This piece closes the top of the nose of an octocopter's battery housing, over a compass, a buzzer and a button, and stays on when batteries are changed. With the nose's front end as datum, the housing is 56 mm wide over its walls there and widens on 110 mm arcs to 94 mm at 53 mm back; the roof must reach 55 mm back and fill the 2 mm between the housing's 1.8 mm walls and the craft's base plate, which passes over it as a 23 mm wide beam on the centre line. One M3 insert sits in an 8 mm post on the centre line, 40 mm back and 2 mm below the top of the walls. There is no load beyond its own weight and the airflow, and the yearly need is 60.

With hardly any load, the job is to close the nose and stay in place on one screw. A 2 mm plate follows the housing's outline and fills the height under the beam.

One screw alone would let it turn, so a lip 2 mm deep runs inside the walls at the front with 0.3 mm of play. A boss of the same depth meets the post, and the countersunk head sits flush, since the beam lies directly above it.

I print it in PETG with its outside on the bed, so the visible face is smooth and lip and boss grow upward. A 1 mm bevel runs round the exposed rim.

The part in OpenSCAD (millimetres):

```openscad
// Lid. The nose's roof, with a bevelled rim.
//
// The nose's front end is at y = -119. The plate's underside is at z = 0, and its outside faces up, as fitted.

$fn = 96;

PLAY = 0.3;
LEAD_IN = 0.5;
M3_CLEAR = 3.4;
M3_SINK = 6.8;
BOSS_D = 8;
LIP_L = 10;
BAY_W = 94;
NOSE_W = 56;
NOSE_Y = -119;
FLARE_Y = -66;
FLARE_R = 110;
LID_BEVEL = 1;
BAY_WALL = 1.8;
LID_T = 2;
LID_END = -64;
LID_LIP = 2;
LID_SCREW = [0, -79];  // under the base plate's beam

eps = 0.01;

// centre of the arc that flares the nose out, on the +x side
flare_chord = [(BAY_W - NOSE_W) / 2, FLARE_Y - NOSE_Y];
flare_centre = [NOSE_W / 2, NOSE_Y] + flare_chord / 2
    + [flare_chord[1], -flare_chord[0]] / norm(flare_chord)
    * sqrt(pow(FLARE_R, 2) - pow(norm(flare_chord) / 2, 2));

// Extrudes a profile of [y, z] points across the bay.
module across() {
    rotate([90, 0, 90])
        linear_extrude(BAY_W, center = true)
            children();
}

// The bay's nose: a narrow front that flares out to the packs' width, cut off at y = end.
// wall lists the [inset, z] points of its side, from the bottom up.
module bay_block(wall, end) {
    bottom = wall[0];
    top = wall[len(wall) - 1];
    difference() {
        across()
            polygon(concat(
                [for (p = wall) [NOSE_Y + p[0], p[1]]],
                [[end, top[1]], [end, bottom[1]]]
            ));
        for (side = [0, 1])
            mirror([side, 0, 0])
                translate(flare_centre)
                    rotate_extrude($fn = 360)
                        polygon(concat(
                            [[0, bottom[1] - eps], [FLARE_R + bottom[0], bottom[1] - eps]],
                            [for (p = wall) [FLARE_R + p[0], p[1]]],
                            [[FLARE_R + top[0], top[1] + eps], [0, top[1] + eps]]
                        ));
    }
}

module plate() {
    bay_block([[0, 0], [0, LID_T - LID_BEVEL], [LID_BEVEL, LID_T]], LID_END);
}

module lip() {
    outer = BAY_WALL + PLAY;
    inner = 2 * BAY_WALL + PLAY;
    end = FLARE_Y - LIP_L;
    difference() {
        bay_block([
            [outer + LEAD_IN, -LID_LIP],
            [outer, -LID_LIP + LEAD_IN],
            [outer, LID_T / 4]
        ], end);
        bay_block([
            [inner - LEAD_IN, -LID_LIP - eps],
            [inner - LEAD_IN, -LID_LIP],
            [inner, -LID_LIP + LEAD_IN],
            [inner, LID_T / 2]
        ], FLARE_Y);
        // lead-in on the lip's rear ends
        across()
            polygon([
                [end - LEAD_IN - eps, -LID_LIP - eps],
                [end + eps, -LID_LIP - eps],
                [end + eps, -LID_LIP + LEAD_IN + eps]
            ]);
    }
}

module boss() {
    translate(LID_SCREW)
        rotate_extrude()
            polygon([
                [0, -LID_LIP],
                [BOSS_D / 2 - LEAD_IN, -LID_LIP],
                [BOSS_D / 2, -LID_LIP + LEAD_IN],
                [BOSS_D / 2, LID_T / 4],
                [0, LID_T / 4]
            ]);
}

module screw_hole() {
    translate([LID_SCREW[0], LID_SCREW[1], 0]) {
        translate([0, 0, -LID_LIP - eps])
            cylinder(h = LID_LIP + LID_T + 2 * eps, d = M3_CLEAR);
        translate([0, 0, LID_T - M3_SINK / 2])
            cylinder(h = M3_SINK / 2 + eps, r1 = 0, r2 = M3_SINK / 2 + eps);
    }
}

difference() {
    union() {
        plate();
        // a lip that centres it, and a boss for its screw
        lip();
        boss();
    }
    screw_hole();
}
```
